Two identical fingers, one turned over, open a syringe gripper. Datum: the syringe's axis, level with the pinion; x is sideways, y to the rear. The finger slides along x in a guide 55 mm wide and 34.2 mm high, from y 23 to 29.1, behind a 2 mm cover with an opening from x 11.9 to 25.4, 24.8 mm high. It meshes with a 12-tooth pinion, module 1, shifted by +0.3, 4.5 mm wide from y 24.3. It opens 3.5 mm and can close 0.7 mm further. A 4 mm spring at y 25.3, 16.5 mm long, pushes it shut with up to 4.7 N from x 29.5. The jaw's outer face is at x 13, with an M3 thread at y 17.5 and 3 mm pin holes 7 mm above and below. Each jaw brings 50 N down at the syringe. Neighbouring flanges reach y 12.5. Alcohol wipes; 40 a year.

It slides without grease near samples and must take alcohol, so acetal suits. At 40 a year it is milled, teeth included, from one zero.

The slider is a C, 34 mm high and 6 mm thick. Its upper arm carries five tooth gaps above the pinion. The lower arm is a toe that spreads the jaw's load along the guide and passes 0.3 mm from the other finger's rack. The 0.2 mm of play in height leaves room for swelling. The rack is thinned to 4.5 mm, so a small cutter reaches through.

A post, 8.5 × 24 mm, comes forward to y 14, still 1.5 mm behind the neighbours' flanges. At its root the 50 N makes 50 × 23 = 1,150 N mm, or 1.4 MPa. Two 2.95 mm holes grip 3 mm dowels that take this load, and a screw between them only clamps. The spring stands in a 4.3 mm bore.

CAD program (build123d, mm):

```python
"""Finger. The right one, with its rack above the pinion; turned over, it is the left. Origin: on the syringe's axis, level with the pinion."""

import math
from build123d import *

CLEAR = {2: 2.4, 3: 3.4, 4: 4.5, 5: 5.5, 6: 6.6}
Z_Y = 110
SLIDE_D = 30
TOOL_Y = 62
PLATE_T = 10
PLATE_BACK = Z_Y - SLIDE_D / 2 - TOOL_Y
PLATE_FRONT = PLATE_BACK - PLATE_T
GRIP_SPARE = 0.7
MODULE, TEETH, SHIFT, BACKLASH = 1, 12, 0.3, 0.1
PITCH_R = MODULE * TEETH / 2
RACK_LINE = PITCH_R + SHIFT * MODULE
SLIDER_H = 34
SLIDER_T = 6
SLIDER_PLAY = 0.1
SLIDER_LEG = 11
SLIDER_R = 2
RACK_W, RACK_BACK, RACK_PLAY, RACK_END, RACK_GAPS, RACK_ROOT_R = 4.5, 11, 0.3, -8.4, range(-2, 3), 0.5
FINGER_IN, FINGER_OUT, FINGER_H = 13, 21.5, 24
FINGER_FRONT = 14  # behind the flanges of the neighbours in the rack, however they are turned
FINGER_SCREW_Y = 17.5
FINGER_PIN_Z = 7
JAW_PIN_HOLE = 2.95
SPRING_HOLE = 4.3
SPRING_Y = 25.3
RIGHT = (1, 0, 0)
FRONT = (0, -1, 0)
UNDER = (Align.CENTER, Align.CENTER, Align.MAX)
BOTH = (-1, 1)


def facing(way, *points):
    """Places on a face whose outward normal is way."""
    return [Plane(origin=p, z_dir=way).location for p in points]


def sunk(places, depth):
    return [p * Pos(0, 0, -depth) for p in places]


def block(x0, x1, y0, y1, z0, z1, mode=Mode.ADD):
    with Locations((x0, y0, z0)):
        Box(x1 - x0, y1 - y0, z1 - z0, align=Align.MIN, mode=mode)


def drill(places, d, depth):
    with Locations(*places):
        Cylinder(d / 2, depth, align=UNDER, mode=Mode.SUBTRACT)


FINGER_SCREW = facing(RIGHT, (FINGER_OUT, FINGER_SCREW_Y, 0))
FINGER_PINS = facing(RIGHT, *[(FINGER_OUT, FINGER_SCREW_Y, s * FINGER_PIN_Z) for s in BOTH])
SPRING_SEAT = facing(RIGHT, (FINGER_IN, SPRING_Y, 0))
FLANK = math.radians(20)
SLIDER = Plane.XZ.offset(-PLATE_FRONT - SLIDER_PLAY / 2)
RACK_FACE = SLIDER.offset(RACK_W - SLIDER_T)


def slider_blank():
    """A C whose toes carry the jaw's load on the guide, and meet those of the other finger when the gripper is empty."""
    top, toe, tip = SLIDER_H / 2, RACK_BACK + RACK_PLAY, RACK_LINE - MODULE
    with BuildSketch() as blank:
        Polygon((RACK_END, RACK_BACK), (RACK_END, tip), (SLIDER_LEG, tip), (SLIDER_LEG, -toe), (GRIP_SPARE, -toe), (GRIP_SPARE, -top),
                (FINGER_OUT, -top), (FINGER_OUT, top), (GRIP_SPARE, top), (GRIP_SPARE, RACK_BACK), align=None)
        fillet([v for v in blank.vertices() if v.X > 0 and abs(v.Y) < top or v.Y == RACK_BACK], SLIDER_R)
    return blank.sketch


def rack_gap():
    """Height of the centre of a gap's round root, and the gap's half width at the tips."""
    half = math.pi * MODULE / 4 + BACKLASH / 2
    return RACK_LINE + (half - RACK_ROOT_R / math.cos(FLANK)) / math.tan(FLANK), half + MODULE * math.tan(FLANK)


def rack_relief():
    """The rack is thinner than the slider, so that a small cutter reaches through it."""
    with BuildSketch(RACK_FACE) as floor:
        with Locations((SLIDER_LEG, SLIDER_H / 2 - SLIDER_R * 2)):
            RectangleRounded(SLIDER_LEG - RACK_END + 2 * SLIDER_R, SLIDER_H / 2, SLIDER_R, align=Align.MAX)
    return floor.sketch


with BuildPart() as finger:
    tip, (root, half) = RACK_LINE - MODULE, rack_gap()
    x, z = RACK_ROOT_R * math.cos(FLANK), root + RACK_ROOT_R * math.sin(FLANK)
    with BuildSketch(SLIDER):
        add(slider_blank())
        with Locations(*[(k * math.pi * MODULE, 0) for k in RACK_GAPS]):
            Polygon((-half, tip), (half, tip), (x, z), (-x, z), align=None, mode=Mode.SUBTRACT)
            with Locations((0, root)):
                Circle(RACK_ROOT_R, mode=Mode.SUBTRACT)
    extrude(amount=-SLIDER_T)
    extrude(rack_relief(), SLIDER_T - RACK_W, dir=FRONT, mode=Mode.SUBTRACT)
    block(FINGER_IN, FINGER_OUT, FINGER_FRONT, PLATE_FRONT + SLIDER_PLAY / 2, -FINGER_H / 2, FINGER_H / 2)
    drill(FINGER_SCREW, CLEAR[3], FINGER_OUT - FINGER_IN)
    drill(FINGER_PINS, JAW_PIN_HOLE, FINGER_OUT - FINGER_IN)
    drill(sunk(SPRING_SEAT, FINGER_IN - FINGER_OUT), SPRING_HOLE, FINGER_OUT - FINGER_IN)

result = finger.part
```
